Users must be able to read the type and ratings of a small rotary actuator years after it was fitted, in workshop dust and oil mist. The label goes on the side of its round anodised body, 88.4 mm in diameter, where the plain band runs from 0.4 to 31.5 mm above the base and over about 111 degrees between a screwed plug and an air drilling; a table 88.9 mm across turns just above, so the label should stand out as little as possible, and 600 are needed a year.

A thin metal plate keeps its face where oil would lift a paper label. I use 3003-H14 aluminium, which rolls easily, cut from 0.3 mm sheet and anodised black. A blank plate would not tell anyone the type or ratings, so they are laser-marked, light on the black, in characters at least 2 mm high, while the plate is still flat: pneumatic rotary actuator, 180 degrees; air, 3 to 6.9 bar; 1.18 N m at 5.5 bar. The mark lies in the anodising itself, so oil does not lift it as it could ink.

It is 54 mm long round the arc and 27 high. That covers 70 of the 111 free degrees and leaves a margin above and below, so small errors in placing it do not reach the plug or the drilling.

The plate is rolled to the body's 44.2 mm radius before it is stuck on. The adhesive then only holds it and does not have to keep a flat sheet bent, which would peel its ends. On the body it stands 0.3 mm out, practically level with the table's edge.

CAD program (build123d, mm):

```python
"""Label. Curved about z; it starts at the x axis. z = 0 is its lower edge, which sits 2.1 mm above the body's base."""

from math import degrees
from build123d import *

BODY_D = 88.4
LABEL_L = 54
LABEL_H = 27
LABEL_T = 0.3
LABEL_ARC = degrees(LABEL_L / (BODY_D / 2 + LABEL_T / 2))


def half_section(*corners):
    """Half of a round piece's section, from (diameter, z) corners."""
    with BuildSketch(Plane.XZ) as section:
        Polygon(*[(d / 2, z) for d, z in corners], align=None)
    return section.sketch


# Laser-marked on the outer face while flat, light on the black, characters at least 2 mm high; the mark has no depth to draw:
# in four lines: PNEUMATIC ROTARY ACTUATOR / 180 DEGREES / AIR, 3 TO 6.9 BAR / 1.18 N m AT 5.5 BAR
with BuildPart() as label:
    revolve(half_section((BODY_D, 0), (BODY_D + 2 * LABEL_T, 0), (BODY_D + 2 * LABEL_T, LABEL_H), (BODY_D, LABEL_H)), Axis.Z, LABEL_ARC)

result = label.part
```
